Design the fixed half of a lamp's swivel: it joins the stand's arm to the moving head. Datum: the swivel's centre, with the axis positive toward the arm.

- The head grips a 9 mm ball with up to 124 N along the axis, and must tilt 25° every way.
- The head's retaining nut is slipped on from the arm end. Its narrowest opening is 7.8 mm.
- Arm: tube 10 mm outside, end face at +9, bore 6.5 mm and 14 deep.
- An M3 × 3 screw through the tube's side, 6 mm below its end, must lock this part against turning and pulling out, and end flush with the tube.
- A 2 × 6 mm hardened dowel stands 0.9 mm out of the ball, 90° round from the screw and leaning 20° away from the arm. It limits the turn.
- Bending load up to 1 N m. Dry running; 5,000 a year.

Ball, stem and shank are turned in one piece from free-cutting steel 11SMnPb30, then chromed for a hard, smooth running surface.

The stem is 5 mm across. At 1 N m it sees 32 × 1000 / (π × 5³) = 81 MPa, modest for this steel, and a thicker stem would shorten the tilt. The fillet between ball and stem is 0.3 mm, the same as the rounding of the nut's lip. A 0.5 mm fillet would meet the lip at 23.8° of tilt, 1.2° short of the 25° needed; at 0.3 mm the head tilts the full 25°, where the stem itself meets the nut. The stem widens to a 7.5 mm collar that sits on the tube's end yet passes the nut's 7.8 mm opening.

The 6.4 mm shank is 12 mm long, with 0.05 mm clearance all round. A 3.2 mm hole, 1.2 mm deep, takes the screw's tip. That locks the part both ways, and leaves the 3 mm screw flush with the tube.

The dowel's hole is reamed to 1.98 mm for a press fit. It is 6.5 mm deep, more than the 5.1 mm of pin inside, so the pin can be set to its height without bottoming.

CAD program (FreeCAD, mm):

```python
"""Ball stud."""

from math import atan2, cos, sin, sqrt

import FreeCAD as App
import Part
from FreeCAD import Vector

STUD_HOLE = 6.5
SET_AT = 6
DIMPLE_D, DIMPLE_DEPTH = 3.2, 1.2  # the set screw's tip keys and clamps the stud in this hole
BALL_D = 9
STEM_D = 5
STEM_TOP = 5.5
STEM_R = 0.3  # as the nut's lip is rounded; a larger fillet would meet the lip before full tilt
COLLAR_D, COLLAR_H, COLLAR_TOP = 7.5, 0.5, 9
SHANK_D, SHANK_L = STUD_HOLE - 0.1, 12
STOP_D = 2
STOP_HOLE, STOP_DEPTH = STOP_D - 0.02, 6.5  # reamed for a press fit
STOP_LEAN = 20  # degrees behind the ball's equator, so that the pin stays off both seats over the whole swing
EDGE = 0.3  # taken off the shank's radius by the taper at its end
BALL_R = BALL_D / 2

end = COLLAR_TOP + SHANK_L

# centre of the fillet between ball and stem, and where it meets the ball
fillet_r = STEM_D / 2 + STEM_R
fillet_z = sqrt((BALL_R + STEM_R) ** 2 - fillet_r**2)
k = BALL_R / (BALL_R + STEM_R)
root = Vector(k * fillet_r, 0, k * fillet_z)

# halfway along the fillet
half = atan2(fillet_z, fillet_r) / 2
fillet_mid = Vector(fillet_r - STEM_R * cos(half), 0, fillet_z - STEM_R * sin(half))

bottom = Vector(0, 0, -BALL_R)
stem_start = Vector(STEM_D / 2, 0, fillet_z)
ball = Part.Arc(bottom, Vector(BALL_R, 0, 0), root).toShape()
fillet = Part.Arc(root, fillet_mid, stem_start).toShape()
outline = Part.makePolygon([
    stem_start,
    Vector(STEM_D / 2, 0, STEM_TOP),
    Vector(COLLAR_D / 2, 0, COLLAR_TOP - COLLAR_H),
    Vector(COLLAR_D / 2, 0, COLLAR_TOP),
    Vector(SHANK_D / 2, 0, COLLAR_TOP),
    Vector(SHANK_D / 2, 0, end - 1),
    Vector(SHANK_D / 2 - EDGE, 0, end),
    Vector(0, 0, end),
    bottom,
])
profile = Part.Face(Part.Wire([ball, fillet] + outline.Edges))
stud = profile.revolve(Vector(0, 0, 0), Vector(0, 0, 1), 360)

stop = Part.makeCylinder(STOP_HOLE / 2, STOP_DEPTH, Vector(0, 0, BALL_R - STOP_DEPTH))
stop.rotate(Vector(0, 0, 0), Vector(1, 0, 0), -90 - STOP_LEAN)
dimple = Part.makeCylinder(
    DIMPLE_D / 2,
    DIMPLE_DEPTH,
    Vector(-SHANK_D / 2, 0, COLLAR_TOP + SET_AT),
    Vector(1, 0, 0),
)

result = stud.cut(stop).cut(dimple)
Part.show(result)
```
